A toy's gear motor is to be assembled on one carrier, then slid into its case. Datum: output axis; z 0 is the motor's mounting face, y runs toward the motor. 20,000 a year.

1. Case: walls at x ±8.45; guides, which are ribs right across the case, leave z -0.05 to 1.35 for the carrier's plate. One lies under it from y 0 to 21, two over it from y 11 to 13.6 and from 36 to 40.
2. Motor below, at y 32.8, with a locating boss 6 across and 1.4 high. Its pinion starts at z 1.6.
3. Three steel pins, 1.5 x 10, at y 24.6, 16.4 and 8.2, with tops at z 8.4, 11.3 and 14.2. The case holds the tops.
4. Gears on them start at z 1.6, 4.5 and 7.4; tip radius 6.5. Each has a gate mark at radius 3.5.
5. The nylon output shaft's foot is 2.8 across and ends at z 3.0, with a gate mark in its middle. It turns at 140 rpm.
6. At stall the last gear pair pushes with 11 N.

Gear centres stay right only if one piece sets them all, so motor seat, pins and shaft foot share a single moulding. Acetal holds its size, grips the pins, and serves as the bearing for the nylon foot, so no separate bush is needed.

The plate is 1.3 thick, to slide in the guides. The pins' feet lie at different heights, so posts rise under the second and third gear, and a boss hangs below the first. Each pin gets 3.05 mm of a 1.47 bore, about twice its diameter. Each post ends 0.15 under its gear.

The foot's bearing is a post with a 2.95 bore. It stops at z 7.2, because the third gear sweeps over it at 7.4. The foot stands on a ring round a 1.4 hole, which keeps its gate mark off the bearing face.

The motor's boss is pressed into 5.92. A ring groove in the plate clears the first gear's gate mark.

CAD program (CadQuery, mm):

```python
"""Gear frame. Carries the motor, the three pins and the foot of the rotor shaft, so that the train goes into its case as one.
Here z = 0 lies 16 above the motor's mounting face: each height is the brief's less 16."""

import math
import cadquery as cq

PITCH = 20
PLAY = 0.05  # the case's outer faces lie this far inside a width of 20
EDGE = 0.3  # lead-in on the foot's bore, and extra radius of the boss below the plate
DRAFT = 0.6  # degrees
LEAN = math.tan(math.radians(DRAFT))
GRIP = 0.04  # on seats that only locate a part which is trapped as well
WALL, RIB, CORNER = 1.5, 1.2, 1
FIT = 0.1  # each side of a part that only lies in its seat
GATE_ROOM = 0.5
FLOOR = PLAY + WALL
RUN = 0.15
END_FLOAT = 0.15  # each side of a gear
PIN_GRIP = 0.03
BORE_LEAD = 0.2  # chamfer on the pins' bores and the motor's seat
DIMPLE = (1.4, 0.4)  # wide and deep: the gate's pip stays below the running face
GATE_TRACK = 1.2  # width of the groove along which a gear's gate passes
GATE_R = {"first": 2.4, "second": 4, "wheel": 3.5, "hub": 5, "shaft": 3.2, "spindle": 2.2}
COARSE = 0.4
ROTOR_STAGE, ROTOR_STAGES = (COARSE, 10, 31), 4
ROTOR_CENTRES = COARSE * sum(ROTOR_STAGE[1:]) / 2
ROTOR_MOTOR_Y, ROTOR_MOTOR_Z = ROTOR_STAGES * ROTOR_CENTRES, -16
GEAR_Z = -14.4
GEAR_STEP = 2.9
GEAR_HIGH = 5.6
GEAR_PIN_D = 1.5
GEAR_PIN_LONG = 10
GEAR_PIN_TOP = 1.2
SHELF_WIDE = 3.1
GEAR_PIN_Z = GEAR_HIGH + GEAR_PIN_TOP - GEAR_PIN_LONG  # its foot, from the gear's underside
FRAME_SPAN, FRAME_THICK = (-3, 39.2), 1.3  # the gear frame, along the train
GEAR_SEATS = [(ROTOR_MOTOR_Y - (k + 1) * ROTOR_CENTRES, GEAR_Z + k * GEAR_STEP) for k in range(ROTOR_STAGES)]  # the last is the output shaft
SHAFT_FOOT_D, SHAFT_FOOT_Z = 2.8, -13
M030 = dict(d=15.5, flats=12, long=18.6, boss=(6, 1.4), rear=(4, 1.5), shaft=(1.5, 4.7), tags=(4.5, 3.5, 2.2))


def level(y, z, plane="XY"):
    """The workplane at a height, centred on a point along the train."""
    return cq.Workplane(plane, origin=(0, y, z))


under, top = ROTOR_MOTOR_Z, ROTOR_MOTOR_Z + FRAME_THICK
frame = (
    level(sum(FRAME_SPAN) / 2, under)
    .box(PITCH - 2 * (FLOOR + FIT), FRAME_SPAN[1] - FRAME_SPAN[0], FRAME_THICK, centered=(True, True, False))
    .edges("|Z")
    .fillet(CORNER)
)

for at, low in GEAR_SEATS[:-1]:
    shelf = low - END_FLOAT
    foot = low + GEAR_PIN_Z
    frame = (
        frame.copyWorkplane(level(at, top))
        .circle(SHELF_WIDE / 2 + (low - top) * LEAN)
        .extrude(shelf - top, taper=DRAFT)
    )
    if foot < under:
        frame = (
            frame.copyWorkplane(level(at, under))
            .circle(SHELF_WIDE / 2 + EDGE)
            .extrude(foot - RIB - under)
        )
    bore = GEAR_PIN_D - PIN_GRIP
    frame = frame.copyWorkplane(level(at, shelf)).cskHole(bore, bore + 2 * BORE_LEAD, 90, depth=shelf - foot)

# the ring groove along which the gate of the first wheel passes
frame = (
    frame.copyWorkplane(level(GEAR_SEATS[0][0], top))
    .circle(GATE_R["wheel"] + GATE_TRACK / 2)
    .circle(GATE_R["wheel"] - GATE_TRACK / 2)
    .cutBlind(GEAR_Z - GATE_ROOM - top)
)

bearing = GEAR_SEATS[-2][1] - 2 * FIT
foot_bore = SHAFT_FOOT_D + RUN
frame = (
    frame.copyWorkplane(level(0, top))
    .circle(SHAFT_FOOT_D)
    .extrude(bearing - top, taper=DRAFT)
    .copyWorkplane(level(0, bearing))
    .cskHole(foot_bore, foot_bore + 2 * EDGE, 90, depth=bearing - (SHAFT_FOOT_Z - FIT))
    .copyWorkplane(level(0, bearing))
    .hole(DIMPLE[0])  # the foot bears on a ring, and its gate stands over this hole
)

motor_seat = M030["boss"][0] - 2 * GRIP
frame = frame.copyWorkplane(level(ROTOR_MOTOR_Y, under, "YX")).cskHole(motor_seat, motor_seat + 2 * BORE_LEAD, 90)

result = frame
```
